Needed: 500,000 a year, one per cable hanger, for the housing in which three balls wedge a cable. It hangs on a pivot screw. Heights are from its lower end, on its axis.

- Plunger: 4.9 mm shank sliding out of the lower end. Its head widens to 6.6 mm at a 12° half-angle and must seat in the housing when no cable is in.
- Balls: 2.5 mm, carried by the plunger. On 1.2 mm cable they grip with centres at 4.45 mm, 1.85 mm off the axis. Pressed in 2 mm, they must free 1.5 mm cable.
- Guide plug: enters from the top and rests at 13.5 mm. It is 7.9 mm across and 10.5 mm long, with ribs to 8.1 mm at its top and a 6.7 mm pilot below the rest.
- Pivot: M3 screw across the axis at 20 mm, between cheeks 10.4 mm apart.
- Spare cable leaves sideways at 16 mm, 25° from the normal to the pivot.
- Load: 100 N along the cable, 317 N outward at each ball; four times that without letting go.
- Dry rooms, in view.

Plunger, balls and plug are round and enter from the top, so the bores widen upward: 5, 6.8 and 8 mm. One chucking on a bar lathe cuts them all. The material is free-cutting C360 brass, nickel plated, from 10 mm bar, which leaves 0.4 mm between the cheeks.

- **Cone:** 12° half-angle, to match the plunger's head. It starts above a 1.5 mm land that guides the shank and ends at 5.7 mm, so pressed balls at 6.45 mm stand in the straight bore. There they leave 6.8 − 5 = 1.8 mm for the cable.
- **Wall at the balls:** 1.5 mm. As a ring it bends with about 0.19 × 317 × 3.8 = 229 N·mm. Over an assumed 5 mm of length that is 122 N/mm². Four times this is past yield and needs a test.
- **Wall at the pivot:** 1 mm, with a bearing pressure of 100/(2 × 1 × 3) = 17 N/mm².
- **Side hole:** 4.2 mm, drilled in the same jig as the 3.2 mm pivot hole.

CAD program (CadQuery, mm):

```python
"""Body. The nose lies on z = 0."""

from math import radians, tan
import cadquery as cq

BODY_D = 10
BODY_LENGTH = 24
NOSE_D = 8.3
NOSE_R = 0.5
TAPER_LENGTH = 8.5
TAPER_BLEND_R = 20
EDGE = 0.2
PIVOT_Z = 20
PIVOT_HOLE = 3.2  # close clearance for M3, ISO 273
NOSE_BORE = 5
NOSE_LAND = 1.5
CONE_ANGLE = 12  # half-angle
MAIN_BORE = 6.8
SEAT_Z = 13.5
REAR_BORE = 8
EXIT_D = 4.2  # side exit for the spare rope
EXIT_Z = 16
EXIT_ANGLE = 25  # from +X, the normal to the pivot, toward +Y
CONE_SLOPE = tan(radians(CONE_ANGLE))
CONE_TOP = NOSE_LAND + (MAIN_BORE - NOSE_BORE) / 2 / CONE_SLOPE

rear, main = REAR_BORE / 2, MAIN_BORE / 2
section = (
    cq.Sketch()
    .polygon([
        (rear + EDGE, BODY_LENGTH), (rear, BODY_LENGTH - EDGE), (rear, SEAT_Z),
        (main + EDGE, SEAT_Z), (main, SEAT_Z - EDGE), (main, CONE_TOP), (NOSE_BORE / 2, NOSE_LAND),
        (NOSE_BORE / 2, 0), (NOSE_D / 2, 0), (BODY_D / 2, TAPER_LENGTH),
        (BODY_D / 2, BODY_LENGTH - EDGE), (BODY_D / 2 - EDGE, BODY_LENGTH), (rear + EDGE, BODY_LENGTH),
    ])
    .vertices(cq.selectors.NearestToPointSelector((NOSE_D / 2, 0, 0)))
    .fillet(NOSE_R)
    .reset()
    .vertices(cq.selectors.NearestToPointSelector((BODY_D / 2, TAPER_LENGTH, 0)))
    .fillet(TAPER_BLEND_R)
    .reset()
)
body = cq.Workplane("XZ").placeSketch(section).revolve(360, (0, 0, 0), (0, 1, 0))

pivot = cq.Workplane("XZ", origin=(0, 0, PIVOT_Z)).circle(PIVOT_HOLE / 2).extrude(BODY_D, both=True)
rope_exit = (
    cq.Workplane("YZ", origin=(0, 0, EXIT_Z))
    .circle(EXIT_D / 2)
    .extrude(BODY_D)
    .rotate((0, 0, 0), (0, 0, 1), EXIT_ANGLE)
)

result = body.cut(pivot).cut(rope_exit)
```
